The rear axle of a patrol robot rocks 5 degrees each way on a lengthwise shaft, and this piece holds one of the shaft's two bearings on the axle's bent sheet wall. From the wall's outer face, the bearing's middle lies 4 mm out. It is a spherical plain bearing with a 35 mm outside, an outer ring 12 mm wide and an inner ring 16 mm wide. The aluminium wall is 3 mm thick and has a 41.2 mm hole and three 5.5 mm holes on a 55 mm circle. The frame begins 16 mm outside the wall. If one wheel jams at full drive torque, the bearing takes up to 1,400 N across the shaft; in a straight push it takes 310 N along it, outward. Wet and dirty; 240 a year.

This is a round seat with a flange, so it is turned from 6061-T6 bar and then drilled. The bearing seat is 34.98 mm, a light press, and runs from 2 mm inside the wall's face to 10 mm outside it. That puts the bearing's middle at 4 mm and leaves 6 mm to the frame. Sinking the seat into the wall keeps the housing short.

Behind the ring stands a lip 3 mm thick with a 30 mm bore. It takes the 310 N along the shaft and stays clear of the inner ring. The 1,400 N across the shaft presses on 35 × 12 mm, only 3.3 MPa, so the 4.5 mm of wall round the bearing is ample.

A 41 mm spigot centres the piece in the sheet. The flange is 66 mm across and 5 mm thick, with three 5.5 mm holes. The boss is 44 mm, so an M5 cap head beside it still clears by 1.2 mm.

The model, in build123d:

```python
"""Swing housing. Seat for one spherical plain bearing, which doesn't mind that the channel's bent wall leans."""

import math
from build123d import *

CLEAR = {3: 3.4, 4: 4.5, 5: 5.5, 6: 6.6, 8: 9, 10: 11}
SEAT = {28: 27.98, 35: 34.98, 37: 36.98}  # N7 bores for outer rings
SWING_PCD = 55
SWING_HOUSING_L = 10
SWING_PILOT = 41
SWING_OUTER = 12


def polar(r, angle):
    return r * math.cos(math.radians(angle)), r * math.sin(math.radians(angle))


def circle_of(d, count, start=0):
    return [polar(d / 2, start + 360 * k / count) for k in range(count)]


def turned(*points, edge=0.5):
    """Half section through corners (diameter, z), listed anticlockwise; square outside corners get a lead-in chamfer."""
    spots, outline = [Vector(d / 2, z) for d, z in points], []
    for a, b, c in zip(spots[-1:] + spots, spots, spots[1:] + spots[:1]):
        u, v = (b - a).normalized(), (c - b).normalized()
        broken = edge and b.X > 0 and u.cross(v).Z > 0.99 and min((b - a).length, (c - b).length) > 2.5 * edge
        outline += [b - u * edge, b + v * edge] if broken else [b]
    return Plane.XZ * Face(Wire.make_polygon(outline))


floor = SWING_HOUSING_L - SWING_OUTER
with BuildPart() as p:
    revolve(turned((30, floor - 3), (SWING_PILOT, floor - 3), (SWING_PILOT, 0), (66, 0), (66, 5), (44, 5), (44, SWING_HOUSING_L), (SEAT[35], SWING_HOUSING_L),
                   (SEAT[35], floor), (30, floor)), Axis.Z)
    with Locations(*circle_of(SWING_PCD, 3)):
        Hole(CLEAR[5] / 2)

result = p.part
```
